This part links a clamping chain to the hand screw that tightens it round a guide ring. 150 a year are needed.

Positions are from the ring's axis and its rim's middle plane, X along the rim and Y outward.

- The chain ends on a pin at X 26.6, Y 48.1. The link there is 24.3 mm wide, with ends of 8.5 mm radius and a 20 mm roller.
- The pin has a 4.97 mm shank, 29.3 mm long, then 1.5 mm of relief and 4.2 mm of M4 thread.
- An M6 stud pulls with 450 N along X at Y 65, in the middle plane, and the part moves 15 mm along it.
- The stud's fixed block ends at X 10 and has two free 5.05 mm bores along X, at Y 69, 8 mm either side of the middle plane.
- The ring reaches 46.5 mm from its axis.
- Spatter and damp are usual.

The stud pulls 16.9 mm further out than the chain, so 450 N makes a moment of 7.6 N m. An M6 stud with a 4.8 mm core would see about 700 MPa in bending. The bridge therefore has two 4.98 mm holes for pressed 5 mm guide pins, which run in the block's bores and take the moment.

The bridge is 9 mm thick, which gives the stud 1.5 diameters of thread. Two cheeks stand 24.5 mm apart and leave the chain link 0.1 mm each side. The front cheek is 2.5 mm thick. The rear one is 8 mm: 2.5 mm of reamed seat, so that the shank bears in both cheeks, then the reamer's run-out and 4.5 mm of M4 thread. The eyes have a 6 mm radius and stay 2.5 mm outside the ring's largest radius.

It is milled from 303 stainless, which cuts well and stands spatter and damp. Inside corners of the profile have a 3.1 mm radius for the cutter.

CAD program (CadQuery, mm):

```python
"""Tension fork."""

from math import acos, asin, atan2, cos, degrees, hypot, pi, radians, sin, tan
import cadquery as cq


def polar(radius, angle, about=(0, 0)):
    """The point at that angle, clockwise from +Y."""
    return about[0] + radius * sin(radians(angle)), about[1] + radius * cos(radians(angle))


LEAD_IN = 0.3
PIN_D = 5  # hinge and roller pins
PRESS = 0.02  # pins: on the pin, or off the reamer
RIM_R = 46.5
TENSION_ANGLE = -165
TREAD_D = 17
ROLLER_W = 13
ROLLER_R = RIM_R + TREAD_D / 2
FLANGE_OF_SLEEVE = 9, 0.5  # bears on the inner ring only
GAP = ROLLER_W / 2 + FLANGE_OF_SLEEVE[1]  # half a roller's length over its sleeves
CHEEK = GAP + 2  # half the width of an inner link
PLATE_IN = CHEEK + 0.15
PLATE_T = 3
PLATE_OUT = PLATE_IN + PLATE_T
LINK_PITCH = 31.75
LINK_ANGLE = 2 * degrees(asin(LINK_PITCH / 2 / ROLLER_R))
MID_ROLLER_ANGLE = -102.5
END_ROLLER_ANGLE = MID_ROLLER_ANGLE - LINK_ANGLE
LATCH_PILOT = 2.5
SCREW_Y = 65
FORK_PIN = polar(ROLLER_R, END_ROLLER_ANGLE - TENSION_ANGLE)
FORK_BRIDGE, FORK_Y, FORK_EYE_R = (12, 21), (57, 74), 6
FORK_IN, FORK_OUT, FORK_REAR = PLATE_OUT + 0.1, PLATE_OUT + 2.6, PLATE_OUT + 8.1
TENSION_GUIDES = [(69, -8), (69, 8)]


def tangent_angle(a, b):
    """The direction of the normal where a belt leaves circle a (x, y, radius) for b, anticlockwise."""
    dx, dy = b[0] - a[0], b[1] - a[1]
    return atan2(dy, dx) - acos((a[2] - b[2]) / hypot(dx, dy))


def on_circle(circle, angle):
    x, y, radius = circle
    return x + radius * cos(angle), y + radius * sin(angle)


# Side outline: a bridge with an arm running down to the eye
heel = (FORK_BRIDGE[0] + 1, FORK_Y[0] + 1, 1)
eye = (*FORK_PIN, FORK_EYE_R)
shoulder = (FORK_BRIDGE[1] - 1, FORK_Y[0] + 5, 1)
under = tangent_angle(heel, eye)
over = tangent_angle(eye, shoulder)
corner_y = shoulder[1] + (1 - cos(over)) / sin(over)  # where the arm meets the bridge

fork = (
    cq.Workplane("XY", origin=(0, 0, -FORK_REAR))
    .moveTo(FORK_BRIDGE[0], heel[1])
    .threePointArc(on_circle(heel, (under - pi) / 2), on_circle(heel, under))
    .lineTo(*on_circle(eye, under))
    .threePointArc(on_circle(eye, (under + over) / 2), on_circle(eye, over))
    .lineTo(FORK_BRIDGE[1], corner_y)
    .lineTo(FORK_BRIDGE[1], FORK_Y[1])
    .lineTo(FORK_BRIDGE[0], FORK_Y[1])
    .close()
    .extrude(FORK_REAR + FORK_OUT)
)
fork = fork.edges("|Z and >Y").fillet(1)

# Rounds the inside corner for the cutter
fork = (
    fork.edges("|Z")
    .edges(cq.selectors.NearestToPointSelector((FORK_BRIDGE[1], corner_y, (FORK_OUT - FORK_REAR) / 2)))
    .fillet(3.1)
)

# Room for the links between the arms
room = (
    cq.Workplane("XY")
    .polyline([
        (0, 30), (40, 30), (40, 80),
        (FORK_BRIDGE[1], 80), (FORK_BRIDGE[1], FORK_Y[0]), (0, FORK_Y[0]),
    ])
    .close()
    .extrude(FORK_IN, both=True)
)
fork = fork.cut(room)

# Reamed seat of the pin, with its pilot
depth = FORK_OUT + FORK_IN + LATCH_PILOT
pilot_r = (PIN_D - 0.2) / 2
pin_seat = (
    cq.Workplane("XZ", origin=(*FORK_PIN, FORK_OUT))
    .polyline([
        (0, 0),
        (PIN_D / 2 + LEAD_IN, 0),
        (PIN_D / 2, -LEAD_IN),
        (PIN_D / 2, -depth),
        (pilot_r, -depth),
        (pilot_r, -depth - 0.6),
        (0, -depth - 0.6 - pilot_r / tan(radians(70))),
    ])
    .close()
    .revolve(360, (0, 0, 0), (0, 1, 0))
)
fork = fork.cut(pin_seat)

# Tapped hole behind the pin
pin_screw = (
    cq.Workplane("XY", origin=(*FORK_PIN, -FORK_REAR))
    .circle(4 / 2)
    .extrude(FORK_REAR - FORK_IN - LATCH_PILOT)
)
fork = fork.cut(pin_screw)

# Tight seats of the tension guides
bridge_t = FORK_BRIDGE[1] - FORK_BRIDGE[0]
guides = (
    cq.Workplane("YZ", origin=(FORK_BRIDGE[0], 0, 0))
    .pushPoints(TENSION_GUIDES)
    .circle((PIN_D - PRESS) / 2)
    .extrude(bridge_t)
)
fork = fork.cut(guides).faces("<X").edges("%CIRCLE").chamfer(LEAD_IN)

# Tapped hole of the tension screw
tension_screw = (
    cq.Workplane("YZ", origin=(FORK_BRIDGE[0], SCREW_Y, 0))
    .circle(6 / 2)
    .extrude(bridge_t)
)
fork = fork.cut(tension_screw)

result = fork
```
